- A robot's wrist hangs in a fork. This part holds the ball bearing in one aluminium cheek of that fork.
- Datum: the cheek's seat face, square to the bearing's axis.
- Cheek: bore 90 H7, 12 mm deep from the datum; six M4 threads on a 102 mm circle from 30°; outside the datum, a recess 112 across and 7 deep.
- Bearing: 40 × 52 × 7, lying 1 to 8 mm below the datum. Its inner ring is pressed on the wrist's 40 mm journal, which turns and passes out through this part. Its outer ring must be free to slide along the axis.
- A belt runs across, 13 mm outside the datum.
- Radial load: up to 1.5 kN when the forearm's roll drive gives its peak.
- Quantity: 800 a year.

The cap must put the bearing in line with the cheek's bore, so its spigot and bearing seat are turned in one chucking. The spigot is 89.92 across and 11 long, 1 mm short of the bore's depth. The seat is drawn at 52.01, which leaves an outer ring of 52.00 with 0.01 of play to slide. At 1.5 kN the pressure on it is 1,500/(52 × 7) = 4 MPa. Aluminium 6061-T6 carries that easily and expands with the cheek.

A general tolerance of ±0.3 could make the seat grip the ring or keep the spigot out of the bore, so the drawing gives these two diameters limits of their own. The seat is held to 52 H7, which is 52.00 to 52.03. A bearing ring of normal class is 51.987 to 52.000 across, so it is never squeezed and has at most 0.043 of play. The spigot is held to 89.90 to 89.94. In the cheek's bore of 90.000 to 90.035 it has 0.06 to 0.135 of play, so it always enters and lies at most 0.07 off centre.

A lip of 48.5 bore starts 0.7 below the datum. It leaves the bearing 0.3 mm of end room, and clears the turning journal by 4 mm all round.

The flange is 110 across and 6 thick, so it lies inside the recess, 1 mm below its edge. Six 4.5 mm holes take M4 screws, whose 4 mm heads end 10 mm outside the datum, 3 mm short of the belt.

CAD program (FreeCAD, mm):

```python
"""Bearing cap."""

import math
import FreeCAD as App
import Part
from FreeCAD import Vector

Z = Vector(0, 0, 1)
SLIP = 0.04
CLEAR = {3: 3.4, 4: 4.5, 5: 5.5, 6: 6.6, 8: 9, 10: 11, 12: 13.5}


def polar(r, angle):
    return r * math.cos(math.radians(angle)), r * math.sin(math.radians(angle))


def ring(pcd, count, start=0.0):
    return [polar(pcd / 2, start + 360 * k / count) for k in range(count)]


def turned(profile):
    """A solid of revolution from corners (radius, height)."""
    points = [Vector(r, 0, z) for r, z in profile]
    half = Part.Face(Part.makePolygon(points + points[:1]))
    return half.revolve(Vector(0, 0, 0), Z, 360)


SW5 = {"name": "strain wave reducer, short unit 25 with input shaft, 80 to 1, 63 N m", "od": 110, "m": 4, "body": 90}
WRIST_BEARING = (40, 52, 7)
RING_FIT = 0.01  # inner rings are pressed on by this much, outer rings slide in with this much play
CAP_SCREWS = ring(102, 6, 30)
EDGE = 0.5  # chamfer of turned edges


def stepped(steps, inside=False):
    """The corners of a stepped outline, its convex edges chamfered."""
    points, way = [], -1 if inside else 1
    for k, (d, a, b) in enumerate(steps):
        r = d / 2
        first = k == 0 or way * (d - steps[k - 1][0]) > 3 * EDGE
        last = k == len(steps) - 1 or way * (d - steps[k + 1][0]) > 3 * EDGE
        points += [(r - way * EDGE, a), (r, a + EDGE)] if first else [(r, a)]
        points += [(r, b - EDGE), (r - way * EDGE, b)] if last else [(r, b)]
    return points


# The drawing holds the spigot to 89.90 to 89.94 and the bearing's seat to 52 H7, both turned in one chucking.
outside = [(SW5["body"] - 2 * SLIP, -11, 0), (SW5["od"], 0, 6)]
inside = [(WRIST_BEARING[1] + RING_FIT, -11, -0.7), (48.5, -0.7, 6)]
piece = turned(stepped(outside) + stepped(inside, True)[::-1])

# screw holes
holes = [Part.makeCylinder(CLEAR[SW5["m"]] / 2, 8, Vector(x, y, -1)) for x, y in CAP_SCREWS]

result = piece.cut(Part.makeCompound(holes))
Part.show(result)
```
